In a quadcopter's motor this shaft joins propeller and bell to two bearings, and the rotor must lift out once an M3 end screw and its washer are removed from below. Measured up from the lower face of the lower bearing, the 5 mm bearing bores run from 0 to 5 and 12.7 to 17.7 mm; a wave spring, 5.8 mm bore and 7.4 mm outside, works at 1.7 mm height on the upper inner ring; the bell, bored 5 mm, is pressed on from 20.7 to 25 mm; above it come a propeller hub 8.5 mm high and an M5 flange nut 7.1 mm high. Thrust pulls up with at most 30 N, landings push down and may move the rotor no more than 0.5 mm, every gram counts, and 8,000 are made a year.

Steel would serve, but this shape weighs 6.2 g in steel and 3.6 g in titanium, so I turn it from titanium grade 2. Thrust stresses it little: 30 N on the ring round the M3 thread is about 2.4 MPa.

Each length has its own fit. The journal is 4.99 mm and slides out of the bearings. The bell's seat is 5.03 mm and holds by interference. Both are ground in one holding, so that they run true to each other.

A 7.4 mm collar backs the spring and locates the bell. Below it a 5.7 mm step fits inside the spring and ends 0.3 mm above the upper inner ring. A hard landing closes that gap and then passes from metal to metal, not through the spring.

The top ends 1.9 mm above the nut, so the nut's locking part is fully engaged. The upper end also has a 2 mm blind hole.

The model, in CadQuery:

```python
"""Motor shaft. z counts up from the motor's foot, 1.5 mm below the lower face of the lower bearing."""

import cadquery as cq

TAP_ROOM, LEAD_IN = 2, 0.3  # drilled past a blind thread; chamfer of seats and spigots
STATOR_H = 12
STATOR_Z = 7.2
TUBE_TOP = STATOR_Z + STATOR_H
BEARING_BORE = 5
LOW_BEARING_Z = 1.5
BELL_UNDER = 22.2
PROP_SEAT_Z = 26.5
SHAFT_PRESS = 0.03
SHAFT_D, SHAFT_FOOT, SHAFT_TOP, COLLAR_D = 5, LOW_BEARING_Z, 44, 7.4  # standard 5 mm propeller shaft, M5
JOURNAL_D = BEARING_BORE - 0.01  # g6: with its end screw out, the rotor lifts off the bearings
THREAD_CHAMFER = 0.5
SHAFT_BORE = 2
SHAFT_BORE_DEPTH = 6
END_TAP = 6.5
SPRING_BORE = 5.8
SPRING_FITTED = 1.7
COLLAR_Z = TUBE_TOP + SPRING_FITTED
SHAFT_STOP_D, END_FLOAT = SPRING_BORE - 0.1, 0.3  # a step inside the spring lands on the upper inner ring when the rotor is pushed down, and keeps the bell off the winding
SHAFT_STOP_Z = TUBE_TOP + END_FLOAT


def section(points):
    """A half section (radius, z) to revolve about z."""
    return cq.Workplane("XZ").polyline(points).close()


journal, stop, seat, thread = JOURNAL_D / 2, SHAFT_STOP_D / 2, (SHAFT_D + SHAFT_PRESS) / 2, SHAFT_D / 2
shaft = section([(0, SHAFT_FOOT), (journal - LEAD_IN, SHAFT_FOOT), (journal, SHAFT_FOOT + LEAD_IN), (journal, SHAFT_STOP_Z), (stop, SHAFT_STOP_Z),
                 (stop, COLLAR_Z), (COLLAR_D / 2, COLLAR_Z), (COLLAR_D / 2, BELL_UNDER),
                 (seat, BELL_UNDER), (seat, PROP_SEAT_Z - LEAD_IN), (thread, PROP_SEAT_Z), (thread, SHAFT_TOP - THREAD_CHAMFER), (thread - THREAD_CHAMFER, SHAFT_TOP), (0, SHAFT_TOP)]).revolve(360, (0, 0), (0, 1))

top = cq.Workplane("XY", origin=(0, 0, SHAFT_TOP))
foot = cq.Workplane("XY", origin=(0, 0, SHAFT_FOOT))
shaft = (
    shaft
    .cut(top.circle(SHAFT_BORE / 2).extrude(-SHAFT_BORE_DEPTH))
    .cut(foot.circle(1.5).extrude(END_TAP))  # M3 for the end screw
    .cut(foot.circle(1.25).extrude(END_TAP + TAP_ROOM))
)

result = shaft
```
